A robot's operator needs a key switch, a push button that opens the brakes only while it is held, and an Ethernet service socket on the rear slope, and this panel carries all three in a pocket of a formed plastic cover; 50 are made a year. From the centre of the pocket's flat floor, u across and v up the slope, the floor is 140 wide and runs from v −41 to 34 with 4 mm root radii, its side walls close in toward the top, an opening about 112 × 44 lets the devices through, and four 3.4 mm holes lie at u ±60.5, v ±20. The key switch fits a 22.3 hole with the locating notch of IEC 60947-5-1 and is 30 wide in front and behind; the button needs 19.2 and has a nut 22 across flats, the socket needs 16.2 with a nut 19 across flats, and all suit a panel 2 mm thick.

The thin cover has a large opening, so the panel must bridge it and take thumb pressure and key torque. A flat 2 mm plate of aluminium 5052 does this and suits the devices' nuts. Laser cutting makes the outline and every hole in one go, with no tool.

- **Outline:** 128 × 61 with 6 mm corners. It reaches 35 below the centre but only 26 above, because the floor itself ends at 41 below and 34 above.
- **Holes:** the key switch is at u 28, the button at −7 and the socket at −40. The 33 to 35 mm between them leaves room for bezels in front and for contact blocks and nuts behind, and all stay within the opening.
- **Notch:** 3.2 wide above the key's hole, so that the switch can't turn with its key.
- **Fixing:** four 3.4 holes match those in the pocket's floor, outside the opening.

The model, in CadQuery:

```python
"""Switch panel."""

import cadquery as cq

SWITCHES_W = 140
PANEL_HOLE = 22.3  # IEC 60947-5-1 panel switches
DESK_SCREW_IN = 9.5
DESK_SCREW_V = 20
DESK_T = 2
DESK_PLAY, DESK_SPAN = 6, (-35, 26)  # gap at each side of the pocket's floor, and the panel's limits in v
START_HOLE = 19.2
KEY_U, RELEASE_U, SERVICE_U, SERVICE_HOLE = 28, -7, -40, 16.2
CLEAR = {3: 3.4, 4: 4.5, 5: 5.5, 6: 6.6, 8: 9, 10: 11}  # ISO 273 medium


def desk_panel(width):
    v0, v1 = DESK_SPAN
    return (
        cq.Workplane("XY")
        .center(0, (v0 + v1) / 2)
        .rect(width - 2 * DESK_PLAY, v1 - v0)
        .extrude(DESK_T)
        .edges("|Z")
        .fillet(6)
        .faces(">Z")
        .workplane(origin=(0, 0, 0))
        .rarray(width - 2 * DESK_SCREW_IN, 2 * DESK_SCREW_V, 2, 2)
        .hole(CLEAR[3])
    )


panel = (
    desk_panel(SWITCHES_W)
    .faces(">Z")
    .workplane(origin=(0, 0, 0))
    .pushPoints([(KEY_U, 0)])
    .hole(PANEL_HOLE)
    .moveTo(KEY_U, 12.95 / 2)
    .rect(2 * 1.6, 12.95)
    .cutBlind(-DESK_T)  # IEC 60947-5-1 locating notch
    .pushPoints([(RELEASE_U, 0)])
    .hole(START_HOLE)
    .pushPoints([(SERVICE_U, 0)])
    .hole(SERVICE_HOLE)
)

result = panel
```
